- Body of a guided air cylinder for up to 10 bar; 4,000 a year.
- Measured from the mid-plane (x), front face (y) and mounting face (z). Room: 105 wide, 50 high.
- Piston: 25 bore at z 24; enters from the front on lip seals, moves between y 19 and 54.5.
- End caps: O-rings 25.6 across, inner faces at y 15.5 and 58, held by 26 x 1.2 circlips at y 3.3 and 62.4; 1,750 N outward on each.
- Ball bushings 21 x 28, two in line from y 0.5 at x ±34, z 19.5; their rods run out behind.
- G1/8 fittings at side or top for each end.
- Machine screws at x ±17.5, y 26: M5 from above or M6 from below, with 9 mm sleeves; or four M5 behind, 64 x 35.
- Two type 8 switches, flush in the top.

Two undercut switch slots and three long bores run the same way, and 4,000 a year carries a die. So the body is an extrusion in 6063-T6, 95 x 44, sawn to 65.5, machined and anodised.

The bushing seats stop at 56.5 against the 19.5 bore left as extruded, which gives a 0.75 shoulder and lets the rods pass.

Each side port feeds its chamber through one straight 3.6 drilling at z 34. It clears the bushing seat by 2.2 and crosses the foot of the top port. The side ports sit at z 35.5, which leaves 1.4 of wall between their threads and the seat.

The cap seats are 26 wide, so the O-rings pass the circlip grooves untouched, and a 30° cone leads them into the 25 bore. The front passage opens into a ramped undercut, because the piston's lips cross it on the way in. Behind the rear groove 1.9 of metal remains: 1,750 N / (π × 27.2 × 1.9) = 11 MPa in shear.

The part in FreeCAD (millimetres):

```python
"""Housing."""

import math
import FreeCAD as App
import Part
from FreeCAD import Vector

BORE = 25
AXIS_Z = 24  # piston axis
GUIDE_X, GUIDE_Z = 34, 19.5  # guide rod axes
M5 = (5, 0.8, 4.2)
M6 = (6, 1, 5)
G18 = (9.728, 0.907, 8.8)  # G1/8 to ISO 228, for push-in fittings and one-way throttles
DRILL_POINT = 118
EDGE = 0.3  # broken edges, and the mouths of holes
WIDTH, HEIGHT, LENGTH, CORNER_R = 95, 44, 65.5, 1
RELIEF_W, RELIEF_H = 25, 0.8  # keeps the middle of the mounting face off the machine
SLOT_X, SLOT_W, SLOT_NECK, SLOT_DEPTH = 5, 6.5, 5.4, 5  # T-slots for type 8 proximity switches
SLOT_WALL, SLOT_SLOPE, SLOT_R = 3.3, 0.6, 0.4
GUIDE_VOID = 19.5  # the guide bores behind the bushings, as extruded
SEAT_D, SEAT_ANGLE, SEAT_PLAY = 26, 30, 0.2  # O-rings and piston seals pass the seat and its groove untouched, and its cone leads them into the bore
MOUTH = 0.4  # lead-in of the cap and bushing seats
FRONT_CLIP, REAR_CLIP = 3.3, 1.9  # circlip grooves, from the end faces
SIDE_PORT_Y = (17.5, 56)  # air in the front port sends the piston rearward, in the rear port forward
PORT_Z = 35.5
TOP_PORT_X, TOP_PORT_Y = 23, (15, 56)
PORT_THREAD = 7.5  # full thread of all four ports, for studs of up to 7.4
PORT_TAP = round(PORT_THREAD + 2 * G18[1], 1)  # with the tap's lead
SIDE_PORT_DRILL, TOP_PORT_DRILL = 10.7, 12.5  # the side ports have a flat floor
PASSAGE_D, PASSAGE_DEPTH = 3.6, 41  # from each side port, through the foot of the top port, into the bore
PASSAGE_Y, PASSAGE_Z = (16, SIDE_PORT_Y[1]), 34  # below the top ports' full thread, where no plug reaches
UNDERCUT_W = 4  # the front passage opens into a ramped undercut, so the piston's lips go in clear of its edge; no seal crosses the rear one
MOUNT_X, MOUNT_Y, MOUNT_SINK_D, MOUNT_SINK = 17.5, 26, 9, 7  # for ISO 4762 M5 from above
MOUNT_HOLE, MOUNT_DEPTH = 5.5, 28  # clearance for M5
MOUNT_THREAD, MOUNT_TAP, MOUNT_DRILL = (*M6[:2], 5.2), 14, 18  # M6-7H from below: its core passes the M5
CENTRING_D, CENTRING_DEPTH = 9, 2.1  # H7, for 9 mm centring sleeves
REAR_HOLE_PITCH, REAR_TAP, REAR_DRILL = (64, 35), 8, 10.5  # four M5 for end mounting
DIMPLE_X, DIMPLE_D, DIMPLE_DEPTH = 18.5, 6.5, 0.8  # conical recesses beside the rear cap
CENTRE_ANGLE, CENTRE_DEPTH = 60, 3.6  # a small centre in the floor of each
BUSHING_D = 21
BUSHING_L = 28
BUSHING_SUNK = 0.5  # below the front face; with the guide rods fully forward, their tapered ends are still behind the seals at the bushings' rear
BUSHING_SEAT = BUSHING_SUNK + 2 * BUSHING_L
CAP_D, CAP_RIM = 25.9, 0.6  # the rim, between the seat's cone and the circlip
CLIP_T, CLIP_GROOVE_D, CLIP_GROOVE_W = 1.2, 27.2, 1.3
SEAT_CONE = (SEAT_D - BORE) / 2 / math.tan(math.radians(SEAT_ANGLE))
MOUTH_L = MOUTH / math.tan(math.radians(SEAT_ANGLE))
RIM_ROOM = CAP_RIM + SEAT_PLAY + (CAP_D - BORE) / 2 / math.tan(math.radians(SEAT_ANGLE))
FRONT_SEAT, REAR_SEAT = FRONT_CLIP + CLIP_T + RIM_ROOM, REAR_CLIP + CLIP_T + RIM_ROOM  # depths of the caps' seats


def xz_face(points):
    """A face in the XZ plane, from the (x, z) of its corners."""
    corners = [Vector(x, 0, z) for x, z in points]
    return Part.Face(Part.makePolygon(corners + corners[:1]))


def revolved(*points):
    """A half section (radius, z), revolved about z."""
    return xz_face(points).revolve(Vector(0, 0, 0), Vector(0, 0, 1), 360)


def drilled(d, depth):
    """The room that a twist drill leaves below z = 0."""
    point = d / 2 / math.tan(math.radians(DRILL_POINT / 2))
    return revolved((0, 0), (d / 2, 0), (d / 2, -depth), (0, -depth - point))


def sunk(d, depth, mouth=EDGE):
    """A flat-bottomed hole below z = 0, with a chamfered mouth."""
    return revolved((0, 0), (d / 2 + mouth, 0), (d / 2, -mouth), (d / 2, -depth), (0, -depth))


def tapped(thread, depth, drill_depth):
    """A blind tapped hole below z = 0."""
    return sunk(thread[0], depth).fuse(drilled(thread[2], drill_depth)).removeSplitter()


def cap_seat(depth, clip_at):
    """One end of the cylinder bore below z = 0: lead-in, circlip groove, seat and cone."""
    r, groove = SEAT_D / 2, CLIP_GROOVE_D / 2
    return revolved((0, 0), (r + MOUTH, 0), (r, -MOUTH_L), (r, -clip_at), (groove, -clip_at), (groove, -clip_at - CLIP_GROOVE_W),
                    (r, -clip_at - CLIP_GROOVE_W), (r, SEAT_CONE - depth), (BORE / 2, -depth), (0, -depth))


def undercut():
    """A widening of the cylinder bore about z = 0, with a ramp at each end."""
    r, half = SEAT_D / 2, UNDERCUT_W / 2
    return revolved((0, -half - SEAT_CONE), (BORE / 2, -half - SEAT_CONE), (r, -half), (r, half), (BORE / 2, half + SEAT_CONE), (0, half + SEAT_CONE))


def dimple():
    """A conical recess below z = 0, with a centre in its floor."""
    centre = revolved((0, 0), (CENTRE_DEPTH * math.tan(math.radians(CENTRE_ANGLE / 2)), 0), (0, -CENTRE_DEPTH))
    return drilled(DIMPLE_D, DIMPLE_DEPTH).fuse(centre).removeSplitter()


def slot_outline(x):
    """A sensor slot about x, as (x, z) from its +x lip down, across its floor and up to its -x lip."""
    floor = HEIGHT - SLOT_DEPTH
    side = [(SLOT_NECK / 2 + SLOT_R, HEIGHT), (SLOT_NECK / 2, HEIGHT - SLOT_R), (SLOT_NECK / 2, floor + SLOT_WALL + SLOT_SLOPE), (SLOT_W / 2, floor + SLOT_WALL), (SLOT_W / 2, floor)]
    return [(x + u, z) for u, z in side] + [(x - u, z) for u, z in reversed(side)]


def placed(room, outward, points):
    """Copies of a room at the points, with its z axis turned outward."""
    turn = App.Rotation(Vector(0, 0, 1), outward)
    return [room.transformed(App.Placement(Vector(*p), turn).toMatrix()) for p in points]


RELIEF_OUTLINE = [(-RELIEF_W / 2, 0), (RELIEF_H - RELIEF_W / 2, RELIEF_H), (RELIEF_W / 2 - RELIEF_H, RELIEF_H), (RELIEF_W / 2, 0)]

# outward directions of the faces
front, rear = Vector(0, -1, 0), Vector(0, 1, 0)
top, bottom = Vector(0, 0, 1), Vector(0, 0, -1)
side = Vector(1, 0, 0)
guides = [(-GUIDE_X, GUIDE_Z), (GUIDE_X, GUIDE_Z)]
mounts = [(-MOUNT_X, MOUNT_Y), (MOUNT_X, MOUNT_Y)]

housing = Part.makeBox(WIDTH, LENGTH, HEIGHT, Vector(-WIDTH / 2, 0, 0))
housing = housing.makeFillet(CORNER_R, [e for e in housing.Edges if abs(e.Length - LENGTH) < 1e-4])
housing = housing.makeChamfer(EDGE, [e for e in housing.Edges if e.CenterOfMass.y < 1e-4 or e.CenterOfMass.y > LENGTH - 1e-4])

# sensor slots, relief and the three bores
rooms = []
for x in (-SLOT_X, SLOT_X):
    slot = xz_face(slot_outline(x)).extrude(Vector(0, LENGTH, 0))
    floor_edges = [e for e in slot.Edges
                   if abs(e.Length - LENGTH) < 1e-4 and abs(e.CenterOfMass.z - (HEIGHT - SLOT_DEPTH)) < 1e-4]
    rooms.append(slot.makeFillet(SLOT_R, floor_edges))
rooms.append(xz_face(RELIEF_OUTLINE).extrude(Vector(0, LENGTH, 0)))
for x, z in guides:
    rooms.append(Part.makeCylinder(GUIDE_VOID / 2, LENGTH, Vector(x, 0, z), rear))
rooms.append(Part.makeCylinder(BORE / 2, LENGTH, Vector(0, 0, AXIS_Z), rear))

# front
rooms += placed(cap_seat(FRONT_SEAT, FRONT_CLIP), front, [(0, 0, AXIS_Z)])
rooms += placed(undercut(), front, [(0, PASSAGE_Y[0], AXIS_Z)])
rooms += placed(sunk(BUSHING_D, BUSHING_SEAT, MOUTH), front, [(x, 0, z) for x, z in guides])

# rear
rooms += placed(cap_seat(REAR_SEAT, REAR_CLIP), rear, [(0, LENGTH, AXIS_Z)])
rooms += placed(sunk(GUIDE_VOID, 2 * EDGE), rear, [(x, LENGTH, z) for x, z in guides])
rooms += placed(tapped(M5, REAR_TAP, REAR_DRILL), rear,
                [(i * REAR_HOLE_PITCH[0] / 2, LENGTH, HEIGHT / 2 + j * REAR_HOLE_PITCH[1] / 2) for i in (-1, 1) for j in (-1, 1)])
rooms += placed(dimple(), rear, [(x, LENGTH, HEIGHT / 2) for x in (-DIMPLE_X, DIMPLE_X)])

# top
above = [(x, y, HEIGHT) for x, y in mounts]
rooms += placed(drilled(MOUNT_HOLE, MOUNT_DEPTH), top, above)
rooms += placed(sunk(MOUNT_SINK_D, MOUNT_SINK), top, above)
rooms += placed(tapped(G18, PORT_TAP, TOP_PORT_DRILL), top, [(TOP_PORT_X, y, HEIGHT) for y in TOP_PORT_Y])

# bottom
below = [(x, y, 0) for x, y in mounts]
rooms += placed(tapped(MOUNT_THREAD, MOUNT_TAP, MOUNT_DRILL), bottom, below)
rooms += placed(sunk(CENTRING_D, CENTRING_DEPTH), bottom, below)

# side
ports = [(WIDTH / 2, y, PORT_Z) for y in SIDE_PORT_Y]
for p in ports:
    rooms.append(Part.makeCylinder(G18[2] / 2, SIDE_PORT_DRILL, Vector(*p), Vector(-1, 0, 0)))
rooms += placed(sunk(G18[0], PORT_TAP), side, ports)
rooms += placed(drilled(PASSAGE_D, PASSAGE_DEPTH), side, [(WIDTH / 2, y, PASSAGE_Z) for y in PASSAGE_Y])

for room in rooms:
    housing = housing.cut(room)

result = housing.removeSplitter()
Part.show(result)
```
